A sweeper's hood carries a lit turret with a lidar standing through it. Design the turret's roof, 300 a year.

y rearward, z up from the floor; symmetrical about x = 0.

- Lidar: 105 mm across at y = 66. Its window starts at z = 951 and must stay clear. It sits on its own mast and must not be touched by hard parts. A foam ring under the roof seals it.
- Turret faces: the front leans 23° and passes y = −32 at z = 931; the sides lean 8° and pass x = ±78 there; the corners between them are 32 mm in radius.
- A 2 mm window sheet stands 2.6 mm inside these faces, up to 5 mm below the roof's top. The roof holds it and covers its edge.
- The hood's surface behind is at about z = 811 at y = 369, where the roof should run out.
- A bracket at z = 908.5 takes two 4.2 mm tapping screws from below at x = ±22, y = 135.
- Sun and rain.

The window needs a true inside face to bond to, and the screws need bosses. A vacuum-formed skin gives neither, so this piece earns an injection mould. It is ABS with a 2.5 mm wall, painted against the sun.

- The top is flat at z = 931, 20 mm below the lidar's window. From y = 195 it falls in an S to the hood.
- A rim 10 mm deep follows the edge and overlaps the window by 5 mm. Its faces lean 8° and 23°, so the mould opens straight up without added draft.
- The lidar's hole is 108 mm, 1.5 mm clear all round. The plastic enters through a disc across this hole, which a router then cuts away, so no gate mark shows.
- Two bosses, 8.4 mm across and 20 mm long, reach down to the bracket. The screws pull the roof down, and no head is seen from above. At their roots the bosses' walls are 2.95 mm thick, more than the roof's own 2.5 mm, so the top sinks a little over each. Walls of 1.5 mm, 60% of the roof's, would hardly show, but they would leave only 0.95 mm of plastic outside the thread of a 4.2 mm screw, and could split. Nor can the roots alone be thinner, as the mould's core draws out downward. So the bosses keep their size, and both sinks are filled with a two-part filler for ABS and rubbed flat before the roof is painted. That is 600 spots a year by hand.

CAD program (FreeCAD, mm):

```python
"""Turret roof."""

import math
import FreeCAD as App
import Part
from FreeCAD import Vector

SPINE = [(-520, 545), (-490, 574), (-440, 616), (-375, 656), (-287, 698), (-196, 731), (-105, 757), (0, 779), (100, 793), (200, 802), (300, 808), (420, 813), (570, 815)]
CROWN = [(-520, 2400), (-300, 1700), (0, 2100), (300, 3200), (570, 3300)]
LIDAR_Y = 66
LIDAR_D = 105
MOULDED_WALL = 2.5
TURRET_TOP, TURRET_FRONT, TURRET_HALF, TURRET_R = 931, -32, 78, 32
TURRET_LEAN, TURRET_SIDE_LEAN, ROOF_RIM, ROOF_END, ROOF_HOLE = 23, 8, 10, 369, LIDAR_D + 3
ROOF_BOSS = (8.4, 20)
BRACKET_Y = 150
BRACKET_SCREWS = [(-22, 0), (22, 0)]
ROOF_SEAT = (0, BRACKET_Y - 15, TURRET_TOP - MOULDED_WALL - ROOF_BOSS[1])
TURRET_BACK = [(195, TURRET_TOP), (258, 914), (305, 866), (345, 826), (392, 806)]
PILOT = 3.3  # for tapping screws 4.2


def sin(angle):
    return math.sin(math.radians(angle))


def cos(angle):
    return math.cos(math.radians(angle))


def flow(table, at):
    """The value of a smooth curve through rows (place, value), which never overshoots them."""
    at = min(max(at, table[0][0]), table[-1][0])
    rates = [(b[1] - a[1]) / (b[0] - a[0]) for a, b in zip(table, table[1:])]
    slopes = [rates[0], *(2 * p * q / (p + q) if p * q > 0 else 0 for p, q in zip(rates, rates[1:])), rates[-1]]
    k = max(i for i in range(len(rates)) if table[i][0] <= at)
    h = table[k + 1][0] - table[k][0]
    t = (at - table[k][0]) / h
    return (1 + 2 * t) * (1 - t) ** 2 * table[k][1] + t * (1 - t) ** 2 * h * slopes[k] + t * t * (3 - 2 * t) * table[k + 1][1] + t * t * (t - 1) * h * slopes[k + 1]


def steps(start, end, count):
    return [start + (end - start) * k / count for k in range(count + 1)]


def crown(x, y):
    return flow(SPINE, y) - x * x / (2 * flow(CROWN, y))


def turret_front(inset, z):
    return TURRET_FRONT + (inset - (TURRET_TOP - z) * sin(TURRET_LEAN)) / cos(TURRET_LEAN)


def turret_half(inset, z):
    return TURRET_HALF - (inset - (TURRET_TOP - z) * sin(TURRET_SIDE_LEAN)) / cos(TURRET_SIDE_LEAN)


def polygon(points):
    return Part.makePolygon(points + points[:1])


def across(outline, half):
    """A solid from a closed outline in the YZ plane, extruded to both sides."""
    return Part.Face(outline).translated(Vector(-half, 0, 0)).extrude(Vector(2 * half, 0, 0))


def taper(inset):
    """The turret's leaning front and sides, with round corners between them."""
    side_view = polygon([Vector(0, turret_front(inset, 720), 720), Vector(0, 450, 720), Vector(0, 450, 950), Vector(0, turret_front(inset, 950), 950)])
    low, high = turret_half(inset, 720), turret_half(inset, 950)
    front_view = polygon([Vector(-low, -200, 720), Vector(low, -200, 720), Vector(high, -200, 950), Vector(-high, -200, 950)])
    part = across(side_view, 200).common(Part.Face(front_view).extrude(Vector(0, 700, 0)))
    corners = [e for e in part.Edges if e.CenterOfMass.y < 0 and abs(e.CenterOfMass.z - 835) < 5]
    return part.makeFillet(TURRET_R - inset, corners)


def back_curve(points):
    curve = Part.BSplineCurve()
    curve.interpolate(Points=points, InitialTangent=Vector(0, 1, 0), FinalTangent=Vector(0, 1, -0.25))
    return curve


def back_line(inset):
    curve = back_curve([Vector(0, y, z) for y, z in TURRET_BACK])
    length = curve.length()
    line = []
    for t in steps(0, 1, 10):
        point, along = curve.getD1(curve.parameterAtDistance(length * t, curve.FirstParameter))
        along.normalize()
        line.append(point + Vector(0, along.z, -along.y) * inset)
    return line


def turret_side(inset):
    """The turret seen from the side: a flat roof that falls to the hood in an S."""
    line = back_line(inset)
    rest = Part.makePolygon([line[-1], Vector(0, line[-1].y, 725), Vector(0, -200, 725), Vector(0, -200, line[0].z), line[0]])
    return across(Part.Wire([back_curve(line).toShape()] + rest.Edges), 150)


def roof_body(inset):
    """The turret as a solid, inset from its outer faces."""
    body = taper(inset).common(turret_side(inset))
    # the outline of the top: its front, its round corners and its sides
    rim = [e for e in body.Edges if min(v.Z for v in e.Vertexes) > 790 and (e.CenterOfMass.y < 0 or abs(e.CenterOfMass.x) > 1)]
    body = body.makeFillet(4 - inset, rim)
    return body.cut(Part.makeBox(400, 100, 300, Vector(-200, ROOF_END, 700)))


def under_roof():
    """All that lies under the roof's rim, and under its tail, which ends on the hood."""
    slope = crown(0, ROOF_END - 9.5) - crown(0, ROOF_END - 10.5)
    hood = [Vector(0, y, crown(0, ROOF_END - 10) + 0.3 + slope * (y - ROOF_END + 10)) for y in (450, 300)]
    tail = across(polygon([Vector(0, 300, 725), Vector(0, 450, 725)] + hood), 150)
    return turret_side(ROOF_RIM).fuse(tail).removeSplitter()


def roof_bosses():
    """They hold the roof and its window on the turret's bracket. The top sinks over them, and is filled and rubbed flat before it is painted."""
    d, height = ROOF_BOSS
    bosses = []
    for x, y in BRACKET_SCREWS:
        seat = Vector(*ROOF_SEAT) + Vector(x, y, 0)
        boss = Part.makeCone(d / 2, d / 2 + 0.3, height, seat)
        bosses.append(boss.cut(Part.makeCone(PILOT / 2 + 0.1, PILOT / 2 - 0.1, height, seat)))
    return bosses


roof = roof_body(0).cut([roof_body(MOULDED_WALL), under_roof()])
roof = roof.fuse(roof_bosses())
roof = roof.cut(Part.makeCylinder(ROOF_HOLE / 2, 20, Vector(0, LIDAR_Y, TURRET_TOP - 10)))

result = roof.removeSplitter()
Part.show(result)
```
